Cables cross a rotating joint as a loose coil round a drum. The drum turns; the screws of the joint's bearing, next to the coil's inner end, do not. This part keeps the coil away from them.

- Drum: steel tube, 100 outside diameter, which carries the part.
- Coil: an 8 mm and a 4 mm lead side by side, with 1.85 m of each in the coil. It makes 3.97 turns at its loosest and 4.69 at its tightest, and hangs slack on the tube. From its inner end the leads run on for 150 mm, out over the part's rim, to a clip that does not turn.
- Fixed screw heads end 4 mm behind the part's rear face.
- A fixed gear motor stands 113 from the drum's axis.
- Motion: 260° back and forth, up to 25°/s.
- Load: only the coil leaning on it.
- One per machine, 60 a year.

The loosest coil sets the diameter. At 3.97 turns its mean radius is 1,850/(2π x 3.97) = 74. Hanging on the tube, its top lies at radius 54, so its bottom drops to 2 x 74 − 54 = 94. With half the thicker lead it reaches 98. A disc of 200 diameter covers that by 2, and it passes the gear motor with 13 to spare.

The 2 mm hold only while all turns are equally wide. A turn that takes 6 mm more lead than the others already hangs past the rim. So the leads must be shortened to 1.65 m in the coil before the drum is fitted. The drawing has only the ring and no leads, so this change isn't in it. At its tightest the coil then has a mean radius of 56 and is still slack on the tube. At its loosest the radius is 66, and the coil reaches 2 x 66 − 54 + 4 = 82, which leaves 18. Whether the turns stay even enough for that is still to be tried, with the leads in place and over the whole 260°.

A plain ring does this, laser-cut from 3 mm mild steel, which welds to the tube. The bore is 100.4, so it slides along the tube to its place before welding. The leads press on it lightly, and 3 mm keeps it flat enough not to touch the screw heads 4 behind it.

The rim turns under the leads where they come in over it, and the sharp edges that the laser leaves would chafe them. So both its edges are rounded to 1 mm, before the ring is welded on.

CAD program (FreeCAD, mm):

```python
"""Drum flange. Keeps the coil off the bearing's screws"""

import FreeCAD as App
import Part
from FreeCAD import Vector

DRUM_D = 100
DRUM_FLANGE = 200
DRUM_SHEET = 3
RIM_ROUND = 1


def disc(d, z0, z1, at=(0, 0)):
    return Part.makeCylinder(d / 2, z1 - z0, Vector(*at, z0))


flange = disc(DRUM_FLANGE, 0, DRUM_SHEET)
rim = [e for e in flange.Edges if isinstance(e.Curve, Part.Circle)]
flange = flange.makeFillet(RIM_ROUND, rim)  # the rim turns under the leads
flange = flange.cut(disc(DRUM_D + 0.4, 0, DRUM_SHEET))

result = flange
Part.show(result)
```
